When someone works under a laminator's open lid, four of these screws, wound in by hand through the columns, must hold its 89 kN should the hydraulics fail. Each passes through an H-section column 140 deep, with an M36 x 3 thread in the outer flange, 12 thick, and a hole of 30.5 in the inner one; the lid's lift beam begins 8 beyond the inner face, with its underside 20 above the screw's axis when open. In production the screw stays in the column but must leave the lid's path free, behind a closed door whose sheet is 48.5 from the column's outer face; 1,440 are needed a year.

The lid's path and the closed door set the lengths. Seated, the nose stands 32 out of the column and so reaches 24 under the lift beam. Eleven turns of the 3 mm pitch draw it back 33, to 1 inside the column's face. The head, 12 thick, then ends 45 out, which clears the door by 3.5. The thread is long enough to fill the flange even then, so the screw can't drop out.

A quarter of the lid is 22.3 kN. If the beam bears only near the tip, 30 from the column, the nose of 30 sees 22,300 x 30 / (π x 30³ / 32) = 252 MPa. S235 would yield at that, so the screw is turned from heat-treated 42CrMo4 and blackened.

The nose lies 5 below the open beam and goes in without touching it. The lid must not be left hanging above it, for the 252 MPa is that of a resting load. Even if lid, beam and screws together gave 2 under the weight, a sudden fall of 5 would multiply it by 1 + √(1 + 2 x 5 / 2) = 3.4, to some 870 MPa, and a 42CrMo4 bar of this size may yield at 650. So once all four screws are seated, the doors are shut again and the lid is let down onto them; only then may anyone reach under it. A relief behind the thread lets the head seat flat. The head is 50 across and knurled for turning by hand, and the edges have chamfers of 2.

The part in build123d (millimetres):

```python
"""Lock screw. Wound through a column until its knurled head seats on z = 0, it stands under the open lid's lift beam."""

from build123d import *

COLUMN = 140
LOCK_D, LOCK_THREAD, LOCK_PITCH, LOCK_TURNS, LOCK_HEAD_D, LOCK_HEAD_T = 30, 36, 3, 11, 50, 12
LOCK_TRAVEL, LOCK_THREAD_L, LOCK_RELIEF_D, LOCK_RELIEF_L = LOCK_TURNS * LOCK_PITCH, 58, 31.5, 5
LOCK_L = COLUMN + LOCK_TRAVEL - 1


def axis_ends(*place):
    return [Vector(*(v[k] if isinstance(v, tuple) else v for v in place)) for k in (0, 1)]


def rod(d, x, y, z, mode=Mode.ADD):
    """A cylinder along the one axis that is given as (from, to)."""
    start, end = axis_ends(x, y, z)
    with Locations(Plane((start + end) / 2, z_dir=end - start)):
        Cylinder(d / 2, (end - start).length, mode=mode)


with BuildPart() as screw:
    for d, zs in ((LOCK_HEAD_D, (0, LOCK_HEAD_T)), (LOCK_THREAD, (-LOCK_THREAD_L, -LOCK_RELIEF_L)), (LOCK_D, (-LOCK_L, 0))):
        rod(d, 0, 0, zs)
        chamfer(screw.edges().group_by(Axis.Z)[0], 2)
    chamfer(screw.edges().group_by(Axis.Z)[-1], 2)
    rod(LOCK_RELIEF_D, 0, 0, (-LOCK_RELIEF_L, 0))

result = screw.part
```
